- Job: one of six spacers that hold the upper chassis plate of a serving robot over the lower one.
- Lower plate: steel, 5 mm thick. Upper plate: aluminium, 6 mm thick. Their facing sides are 148 mm apart.
- Each plate has a 12.3 mm hole on the spacer's axis. An M8 × 16 screw with a 17.8 mm flanged head comes through it from outside.
- The spacer must centre both plates itself; there are no other dowels between them.
- Load: up to 300 N along its axis, either way.
- Dry indoor air.
- 9,000 a year.

The load is small: 300 N on a 20 mm bar with an M8 thread through it is about 1 MPa. Location and a square seat decide the shape.

A sawn bar of free-cutting steel is turned at both ends, as 9,000 pieces with two threads each reward quick cutting. It is zinc plated. The shoulders are 148 mm apart and set the plates' spacing directly.

A 12 mm spigot, 3 mm long, enters each 12.3 mm hole. It is shorter than either plate is thick, so the screw's flange pulls the plate on to the shoulder and never lands on the spigot. The 20 mm diameter leaves a seat more than 3 mm wide round the hole.

The M8 threads run 16 mm deep from the spigots' ends. The screw enters 14 mm at the lower plate and 13 mm at the upper, so it cannot bottom. Both ends are alike, so the post fits either way up. Chamfers of 0.5 mm lead the spigots in.

The part in OpenSCAD (millimetres):

```openscad
// Post. A spigot at each end locates it in its plate.

$fn = 96;
eps = 0.01;

BOTTOM_Z = 70;
BOTTOM_T = 5;
UPPER_Z = 223;
FLOOR_Z = BOTTOM_Z + BOTTOM_T;
POST_D = 20;
POST_THREAD = 16;
POST_CHAMFER = 0.5;
POST_SPIGOT = [12, 3];

POST_L = UPPER_Z - FLOOR_Z;
POST_DRILL = POST_THREAD + 4;

d = POST_SPIGOT[0];
height = POST_SPIGOT[1];

// A round bar that stands on z = 0, chamfered at both ends.
module bar(d, length, chamfer) {
    r = d / 2;
    rotate_extrude()
        polygon([
            [0, 0],
            [r - chamfer, 0],
            [r, chamfer],
            [r, length - chamfer],
            [r - chamfer, length],
            [0, length]
        ]);
}

// A tapped hole that goes up from z = 0: the thread, then the rest of its drilling.
module tapped_hole() {
    translate([0, 0, -eps]) {
        cylinder(d = 8, h = POST_THREAD + eps);
        cylinder(d = 6.8, h = POST_DRILL + eps);
    }
}

module post() {
    difference() {
        union() {
            bar(POST_D, POST_L, POST_CHAMFER);
            translate([0, 0, -height])
                bar(d, POST_L + 2 * height, POST_CHAMFER);
        }
        translate([0, 0, -height])
            tapped_hole();
        translate([0, 0, POST_L + height])
            mirror([0, 0, 1])
                tapped_hole();
    }
}

post();
```
